Inside our ball-shaped drone the battery needs something to hang from. Coordinates in mm from the ball's centre, nose −y, z up.

Four M3 screws come through the nose wall on a 30.5 square centred on the axis. The wall's bosses end at y −36.8, a 1.6 thick circuit board lies against them and is clamped by your part, and the screws reach 3.4 beyond it. The pack, 76 × 35 × 29 and 152 g, lies across the craft, its centre at y −1 and its top at z 6, under a thin foam pad and in a strap 20 wide and 1 thick. Other packs may be 36 wide. Upright boards, with their nuts, begin at y 17.2, within 18 of the middle; the pack must not touch them. At the pack's height only the nuts come so far forward: they stand at the corners, 24 apart, and the board's face is at y 20.6, so the strap passes between them. The board's sockets reach y 16.3, but above the pack, at z 13.6. A camera 22 wide comes down to z 9.5 near y −23 and is adjusted by a finger from below. In a crash the pack pulls down with 75 N. All goes in through an 83 opening. 300 a year.

All the load leaves at the nose, so this is a bracket that reaches back over the pack. I sinter it in PA12 with the deck level; ribs, posts and fingers come in one piece without a mould.

Two ribs, 2.5 mm thick, stand in line with the screws. They are 35 mm deep at the posts and taper to the rear. The worst section is just behind the front wall, where 9.4 mm of depth is left: 75 N × 19.8 mm on two ribs gives 20 MPa, under half of what PA12 bears.

The deck across them is 2 mm thick and 48 mm wide. A gap at its front lets the strap through and leaves room for the camera's heel, and a 16 mm window lets a finger reach the camera.

Fingers before and behind the pack leave 36.5 mm beside the strap. The rear ones stand outside the boards' width and stop the pack at y 16.7. The posts hold M3 inserts and clamp the board.

The model, in FreeCAD:

```python
"""Carrier. The pack's deck and front wall, on two deep ribs that the four nose screws hold."""

import FreeCAD as App
import Part
from FreeCAD import Vector

PATTERN = 30.5  # the M3 square of flight stacks
BOSS_Y = 36.8
M3_INSERT_D = 4
PACK_W = 35
PACK_Y = -1
BAY_W = 36.5  # it takes packs of 1300 to 1550 mAh, up to 72 x 36 x 29 and 75 x 34 x 34
STRAP_T = 1
DECK_Z, DECK_L, DECK_REAR, PLATE_T, RIB_T, POST_D, POST_L = 7, 48, 10, 2, 2.5, 7.4, 7.5
DECK_TOP, SHELF_TOP = DECK_Z + PLATE_T, DECK_Z + 4
PACK_FRONT, PACK_REAR = PACK_Y - PACK_W / 2, PACK_Y + PACK_W / 2
FINGER_Y, FINGER_W, FINGER_T, FINGER_L = PACK_REAR + 0.2, 5, 3.5, 13
BAY_FRONT = FINGER_Y - BAY_W - STRAP_T
RIB = [(-32.5, 17.5), (-27, 17.5), (DECK_REAR, SHELF_TOP), (DECK_REAR, DECK_Z), (BAY_FRONT, DECK_Z), (BAY_FRONT, -14), (-27, -17.5), (-32.5, -17.5)]
CAMERA_W = 22
BOARD_T = 1.6
POST_Y = BOSS_Y - BOARD_T
CORNERS = [(x * PATTERN / 2, z * PATTERN / 2) for z in (1, -1) for x in (1, -1)]

WALL_Y = BAY_FRONT - PLATE_T
FINGER_X = DECK_L / 2 - FINGER_W

points = [Vector(PATTERN / 2 - RIB_T / 2, y, z) for y, z in RIB]
rib = Part.Face(Part.makePolygon(points + points[:1])).extrude(Vector(RIB_T, 0, 0))
posts = [Part.makeCylinder(POST_D / 2, POST_L, Vector(x, -POST_Y, z), Vector(0, 1, 0)) for x, z in CORNERS[::2]]
# Fingers before and behind the pack; the rear ones keep it off the boards
front_finger = Part.makeBox((DECK_L - PATTERN) / 2, PLATE_T, FINGER_L, Vector(PATTERN / 2, WALL_Y, DECK_TOP - FINGER_L))
rear_finger = Part.makeBox(FINGER_W, FINGER_T, FINGER_L + SHELF_TOP - DECK_TOP, Vector(FINGER_X, FINGER_Y, DECK_TOP - FINGER_L))
shelf = Part.makeBox(FINGER_W, FINGER_Y + FINGER_T - WALL_Y, SHELF_TOP - DECK_Z, Vector(FINGER_X, WALL_Y, DECK_Z))
side = rib.multiFuse(posts + [front_finger, rear_finger, shelf]).removeSplitter()

deck = Part.makeBox(DECK_L, DECK_REAR - WALL_Y, PLATE_T, Vector(-DECK_L / 2, WALL_Y, DECK_Z))
# A gap for the strap and the camera's heel, and a window for a finger on the camera
gap = Part.makeBox(CAMERA_W + 2, 10, PLATE_T, Vector(-(CAMERA_W + 2) / 2, PACK_FRONT - 10, DECK_Z))
window = Part.makeBox(16, 16, PLATE_T, Vector(-8, PACK_Y - 3 - 8, DECK_Z))
window = window.makeFillet(4, [e for e in window.Edges if e.BoundBox.ZLength > PLATE_T / 2])
deck = deck.cut(gap).cut(window)

wall_h = DECK_Z - RIB[5][1]
wall = Part.makeBox(PATTERN, PLATE_T, wall_h, Vector(-PATTERN / 2, WALL_Y, DECK_Z - wall_h))

carrier = deck.multiFuse([wall, side, side.mirror(Vector(0, 0, 0), Vector(1, 0, 0))]).removeSplitter()
for x, z in CORNERS:
    carrier = carrier.cut(Part.makeCylinder(M3_INSERT_D / 2, 5, Vector(x, -POST_Y, z), Vector(0, 1, 0)))

result = carrier.removeSplitter()
Part.show(result)
```
